A bench machine for carrier tape has an idle wheel under the tape's front edge. The wheel turns on its own stub, carried by the sliding front rail. This part holds the stub's bearings on the rail's outer flank.

Heights are from the wheel's axis, depths outward from the flank.

- Bearings: two 12 × 28 × 8 mm, side by side from depth 0 to 16. The stub's circlip, 18.5 mm across its lugs, follows at 16, and the stub ends at 19.
- The flank is flat from 3.1 to 27.5 mm above the axis. A round notch in it, of 12 mm radius about the axis, clears the wheel's hub.
- The rail ends 35 mm to one side of the axis; the base's end wall is 37 mm to the other.
- When the track is narrowed, the seat slides under a rubber roller whose lowest line is 28.5 mm above the axis.
- Load: up to 20 N down on the wheel, 22.5 mm inside the flank.
- Indoors, wiped with alcohol. 150 a year.

The axis lies 3.1 mm below the rail, so the seat has to hang from the strip of flank above it. It is a 52 × 46.5 × 19 mm block, milled from 6061 and anodised.

- **Bearings.** A 27.99 mm bore, 16 mm deep, takes both. Behind it a 3 mm wall with a 24 mm hole stops the outer rings and leaves room for the circlip. On the other side the rail's flank keeps them in, so the bore needs no retaining ring.
- **Top.** It ends 27.5 mm above the axis, flush with the flank, and passes 1 mm under the roller.
- **Screws.** Two M4 sit 20.5 mm above the axis, 38 mm apart. The wheel's load tips the seat about its top edge, 7 mm above them: 20 × 22.5 / 7 = 64 N, shared by two screws. Their heads are sunk 11 mm, so a 16 mm screw reaches 8 mm into the rail.
- The lower corners have a 12 mm radius.

The part in OpenSCAD (millimetres):

```openscad
// Front bearing seat.

$fn = 96;

CLEAR = 4.5;  // M4
CAP_D = 7;
TIGHT = 0.01;  // taken off the seat of a bearing's outer ring, M7
BASE_Z = 40;
BASE_H = 88;
DECK_Z = BASE_Z + BASE_H;
HOLE_PITCH = 4;
RAIL_H = 27;
RAIL_TOP = DECK_Z + RAIL_H;
GROOVE_H = 1;
TAPE_Z = RAIL_TOP - GROOVE_H;
PINS = 45;
TAPE_T = 0.3;
WHEEL_D = round((PINS * HOLE_PITCH / PI - TAPE_T) * 10) / 10;
WHEEL_Z = TAPE_Z - WHEEL_D / 2;
ROLLER_ROOM = 2;
FRONT_BEARING_L = 16;
BEARING_WALL = 3;
BEARING_SEAT_W = 52;
BEARING_SCREWS = [-19, 19];
BEARING_SCREW_H = 20.5;
BEARING_SINK = 11;
BEARING_TOP = RAIL_TOP - ROLLER_ROOM - WHEEL_Z;
eps = 0.01;

length = FRONT_BEARING_L;
back = length + BEARING_WALL;
x = BEARING_SEAT_W / 2;

// Sinks along -z from the origin.
module drill(d, depth) {
    translate([0, 0, -depth])
        cylinder(d = d, h = depth + eps);
}

module counterbore(depth, sink) {
    drill(CLEAR, depth);
    drill(CAP_D + 1, sink);
}

module lead_in(bore, width) {
    translate([0, 0, -width - 0.5])
        cylinder(r1 = bore / 2 - 0.5, r2 = bore / 2 + width + eps, h = width + 0.5 + eps);
}

module bearing_bore(outer, width) {
    drill(outer - TIGHT, width);
    lead_in(outer - TIGHT, 0.5);
}

// A convex sketch through the corners; the third number rounds that corner.
module outline(points) {
    hull()
        for (p = points)
            translate([p[0] - sign(p[0]) * p[2], p[1] - sign(p[1]) * p[2]])
                circle(r = p[2]);
}

difference() {
    linear_extrude(back)
        outline([[-x, -19, 12], [x, -19, 12], [x, BEARING_TOP, 2], [-x, BEARING_TOP, 2]]);

    rotate([180, 0, 0]) {
        drill(24, back + eps);
        bearing_bore(28, length);
    }

    for (x = BEARING_SCREWS)
        translate([x, BEARING_SCREW_H, back])
            counterbore(back + eps, BEARING_SINK);
}
```
